This piece rides in a gripper jaw and trips an inductive switch. Heights count from the guide floor, distances from the gripper's axis with the jaw closed.
- The jaw moves 10 outward.
- Its channel is 8 round, axis 2.5 high, from 25 to the jaw's end at 49.5. It is open downwards and has a keyway above, 6.5 wide, up to 6.6. The jaw is steel, so the channel's lips are cut away where the switch passes: 8.2 wide, up to 4.1, from 29.9 to 48.1.
- An M3 screw presses on the piece from above at 33.75.
- The switch: flush M8, range 1.5, face 0.5 below the floor, axis 44 out.
- One jaw signals closed, the other open, each 0.5 before the end of its stroke, with one design for both.
- The user must be able to shift the setting from the jaw's end.
- Yearly need: 1,600.

The switch must see steel at one end of the stroke and nothing at the other. So the target has a 6 mm round flag at one end, a 2 mm round foot at the other and a raised bridge between. The flag passes 0.4 above the floor, 0.9 from the switch. The bridge's underside is 4.1 up, so 4.6 away, more than three times the range.

Length makes one piece serve both jaws: 10 + 2 x (6 - 0.5) = 21. With the flag outward its edge leaves the switch's axis 0.5 after opening starts. Turned round, it arrives at 9.5.

The bridge is 6.3 wide and keys the target in its channel. An M3 thread from either end takes a screw to draw it to a new setting.

Free-cutting steel is magnetic and turns cleanly. Flag and foot are turned, the bridge and flats milled, and the whole is blackened.

The part in build123d (millimetres):

```python
"""Switch target. Heights count from the guide's floor, and x from the middle of its length, which is set 39 from the gripper's axis with the jaw closed. The flag lies at +x: outward it signals closed, and turned round, open."""

from collections import namedtuple
from build123d import *

Thread = namedtuple("Thread", "d pitch core")
M3 = Thread(3, 0.5, 2.5)
MOUTH = 0.15  # countersink beyond a thread's major diameter
LEAD = 0.3  # lead-in of bores and seats
JAW_STROKE = 10
LENGTH = 120
WIDTH = 50
TARGET_Z = 2.5
TARGET_D, TARGET_TOP, BRIDGE_W, BRIDGE_Z, BRIDGE_R = 7.9, 6.4, 6.3, 4.1, 1.5
FLAG_L, FLAG_Z, FOOT_L = 6, 0.4, 2
TRIP = 0.5  # a flag's edge crosses its switch's axis this far from the end of the stroke: the right signals open, the left closed
TARGET_L = JAW_STROKE + 2 * (FLAG_L - TRIP)
BRIDGE_L, BRIDGE_X = TARGET_L - FLAG_L - FOOT_L, (FOOT_L - FLAG_L) / 2
SIDES = (-1, 1)
UP = (Align.CENTER, Align.CENTER, Align.MIN)
DOWN = (Align.CENTER, Align.CENTER, Align.MAX)


def plain_hole(d, deep, lead=LEAD):
    Hole(d / 2, deep)
    Cone(d / 2, d / 2 + lead, lead, align=DOWN, mode=Mode.SUBTRACT)


with BuildPart() as target:
    with Locations(Plane((0, 0, TARGET_Z), z_dir=(1, 0, 0))):
        Cylinder(TARGET_D / 2, TARGET_L)
    chamfer(target.edges().filter_by(GeomType.CIRCLE), LEAD)

    # The bridge, high above the switch, keys the target. The lock screw presses on it when the flag is outward, and on the flag when turned round
    with Locations((BRIDGE_X, 0, TARGET_Z)):
        with Locations([(0, s * (BRIDGE_W + TARGET_D) / 2) for s in SIDES]):
            Box(BRIDGE_L, TARGET_D, TARGET_D, mode=Mode.SUBTRACT)
        Box(BRIDGE_L - 2 * LEAD, BRIDGE_W, TARGET_D, align=UP)
    with BuildSketch(Plane.XZ):
        with Locations((BRIDGE_X, 0)):
            RectangleRounded(BRIDGE_L, 2 * BRIDGE_Z, BRIDGE_R)
    extrude(amount=TARGET_D, both=True, mode=Mode.SUBTRACT)
    with Locations((0, 0, FLAG_Z)):
        Box(LENGTH, WIDTH, TARGET_TOP - FLAG_Z, align=UP, mode=Mode.INTERSECT)

    # An M3 screw in either end draws it to its setting: closed anywhere up to 3 of the stroke, open from 8.5 on
    with Locations([Plane((s * TARGET_L / 2, 0, TARGET_Z), z_dir=(s, 0, 0)) for s in SIDES]):
        plain_hole(M3.d, TARGET_L / 2, MOUTH)

result = target.part
```
